A vacuum pump on rubber mounts blows through a bellows into an oil mist filter, and the site's exhaust line is clamped to the filter's far end. This part fixes the filter to a sheet-metal service plate, so that the pump's rocking stays in the bellows.

- Filter: a smooth cylinder 100 mm across, 0.7 kg, passing square through the plate. It has no mounting holes and must not be dented.
- Its position along its axis is settled only once the bellows is connected.
- Service plate: 1.5 mm steel with a 102 mm hole, and four 4.5 mm holes on a 115 mm circle round it, at 45° to the vertical. Screws go in from the plate's inner side; the part lies on the outer side.
- Other fittings leave a circle 140 mm across free.
- Handling of the exhaust line also loads it. Temperature up to 60 °C.
- Needed: 30 a year.

The filter offers only a plain cylinder, so it is held by its circumference. A ring with a 100.1 mm bore slides over it and lets it find its place along the axis before it is fixed.

Two M5 set screws then hold it. They stand at right angles and push the filter against the opposite side of the bore, so the 0.1 mm of play is gone. Nylon tips keep them from denting the cylinder.

The ring is 16 mm long, which steadies the filter far better than the 1.5 mm sheet could and leaves room for the set screws at mid-length. At 128 mm outside, its wall is 14 mm thick. That takes the 10 mm set screws whole, and the four M4 threads on the 115 mm circle keep 4.5 mm of metal outside them.

It is turned from aluminium 6061 tube, which wastes less than solid bar, then drilled and tapped in its face and rim.

The model, in CadQuery:

```python
"""Exhaust bulkhead. Holds the mist filter in the service plate, so that only the bellows joins it to the pump."""

import cadquery as cq

MIST_FILTER_D = 100
EXHAUST_SCREWS = 115
EXHAUST_FLANGE, EXHAUST_THICK = 128, 16

bulkhead = (
    cq.Workplane("XY")
    .circle(EXHAUST_FLANGE / 2)
    .circle((MIST_FILTER_D + 0.1) / 2)
    .extrude(EXHAUST_THICK)
    .faces(">Z")
    .workplane(origin=(0, 0, 0))
    .polarArray(EXHAUST_SCREWS / 2, 45, 360, 4)
    .hole(4)
)

# Radial holes through one side of the ring each, towards +X and -Y
for plane in ("YZ", "XZ"):
    radial = (
        cq.Workplane(plane, origin=(0, 0, EXHAUST_THICK / 2))
        .circle(5 / 2)
        .extrude(EXHAUST_FLANGE)
    )
    bulkhead = bulkhead.cut(radial)

result = bulkhead
```
